On a drone that spins in hover, each propeller motor sits on the leading edge of a wooden wing. This part holds it there. Datum: the point on the edge where the motor's axis meets it; X along the edge, Y forward, Z up.

- Motor base: 23 mm across and 3 mm thick, tapped M2 at (X, Z) = (±8, 0) and (0, ±6). A 4.8 mm clip and the shaft stand 1 mm out of its back.
- Wing: 6.8 mm thick here and 0.12 mm thinner for each 10 mm towards the tip (+X), with an elliptic nose about 20 mm long, cut flat at the edge. Underneath, a flat plywood insert starts 0.5 mm behind the edge.
- Vertical 2.4 mm holes in the wing at X = ±8, Y = −7.
- Loads: thrust 4 N, about 30 N along X from the spin, and 0.5 N m about X from the propeller's gyroscopic effect.
- The motor must come off without harm to the wing.
- Make 10 a year.

Thrust is the smallest of these loads. The 0.5 N m tries to tip the motor up or down, so the mount grips the nose from above and below. Its two cheeks reach 11 mm back and lie on average about 7.9 mm apart between centres, so they share the moment as a push and a pull of 0.5 / 0.0079 = 63 N. Two M2 bolts draw them shut.

The upper cheek follows the wing's nose with a 0.05 mm gap. The lower one is flat inside, to lie on the plywood.

The front plate is 4.5 mm thick. The motor's screws go in from behind, with their heads sunk 2.2 mm so the nose clears them. The nose covers the two at the sides, so they can be reached only with the mount off the wing, which the two bolts allow. The lowest screw's way would leave a skin of 0.5 mm in the lower cheek, so a 3 mm slot parts it there.

It is printed in PA12 with the motor face down.

CAD program (CadQuery, mm):

```python
"""Motor mount. A round plate for the motor, with two cheeks that grip the leading edge. Two bolts free it, and with it the motor's screws."""

from math import atan, cos, degrees, radians
import cadquery as cq

M2_HOLE = 2.2
PANEL = 340
ROOT_LEAD = 40
TRAIL = -68
TIP_CHORD = 62
SWEEP = degrees(atan((ROOT_LEAD - TRAIL - TIP_CHORD) / PANEL))
ROOT_T = 9
TIP_T = 5
NOSE = 21
NOSE_CUT = 0.7
UNDER = -ROOT_T / 2  # the flat of the underside
MOTOR_AT = 185
MOUNT_D, MOUNT_T, CHEEK_L, CHEEK_Z, MOUNT_BOLT, MOUNT_SINK = 24, 4.5, 11, 5, (8, -7), 2.2
JAW_GAP = 0.05  # the bolts draw the cheeks shut on the nose
CHEEK_SLOT = 3  # parts the lower cheek along the way of the lowest motor screw
MOTOR_HOLES = [(8, 0), (-8, 0), (0, 6), (0, -6)]
MOTOR_D = 23


def both_sides(*points):
    return [(side * x, y) for x, y in points for side in (1, -1)]


def thickness(x):
    return ROOT_T + (TIP_T - ROOT_T) * x / PANEL


def chord_z(x):
    return UNDER + thickness(x) / 2


MOUNT_BOLTS = both_sides(MOUNT_BOLT)


def nose_body(x, width, gap):
    """A length of the nose about x, grown by gap. Its origin is the edge's point at x: X along the edge, Y forward, Z up."""
    square = cos(radians(SWEEP))
    sections = []
    for along in (-width / 2, width / 2):
        center = (along, (NOSE_CUT - NOSE) * square, chord_z(x + along) - chord_z(x))
        section = cq.Workplane("YZ", origin=center).ellipse(NOSE * square + gap, thickness(x + along) / 2 + gap)
        sections.append(section.val())
    return cq.Workplane(obj=cq.Solid.makeLoft(sections, True))


mount = (
    cq.Workplane("XY", origin=(0, -CHEEK_L, 0))
    .box(MOUNT_D, CHEEK_L + MOUNT_T, 2 * CHEEK_Z, centered=(True, False, True))
    .edges("|Z and <Y")
    .fillet(3)
)
mount = mount.cut(nose_body(MOTOR_AT, MOUNT_D + 2, JAW_GAP))
mount = mount.cut(
    cq.Workplane("XY", origin=(0, -CHEEK_L - 1, -thickness(MOTOR_AT) / 2))
    .box(MOUNT_D + 2, CHEEK_L + 1, thickness(MOTOR_AT) / 2, centered=(True, False, False))
)
mount = mount.union(cq.Workplane("XY").box(MOUNT_D, MOUNT_T, 2 * CHEEK_Z, centered=(True, False, True)))
mount = mount.union(cq.Workplane("XZ").circle(MOTOR_D / 2).extrude(-MOUNT_T))
mount = mount.cut(cq.Workplane("XZ").circle(2.75).extrude(MOUNT_T, both=True))
mount = mount.cut(cq.Workplane("XZ").pushPoints(MOTOR_HOLES).circle(M2_HOLE / 2).extrude(MOUNT_T, both=True))
mount = mount.cut(
    cq.Workplane("XZ", origin=(0, MOUNT_SINK, 0))
    .pushPoints(MOTOR_HOLES)
    .circle(2.1)
    .extrude(MOUNT_SINK + CHEEK_L)
)
mount = mount.cut(
    cq.Workplane("XY", origin=(0, -CHEEK_L, -CHEEK_Z))
    .box(CHEEK_SLOT, CHEEK_L, CHEEK_Z, centered=(True, False, False))
)
mount = mount.cut(
    cq.Workplane("XY").pushPoints(MOUNT_BOLTS).circle(M2_HOLE / 2).extrude(2 * CHEEK_Z, both=True)
)

result = mount
```
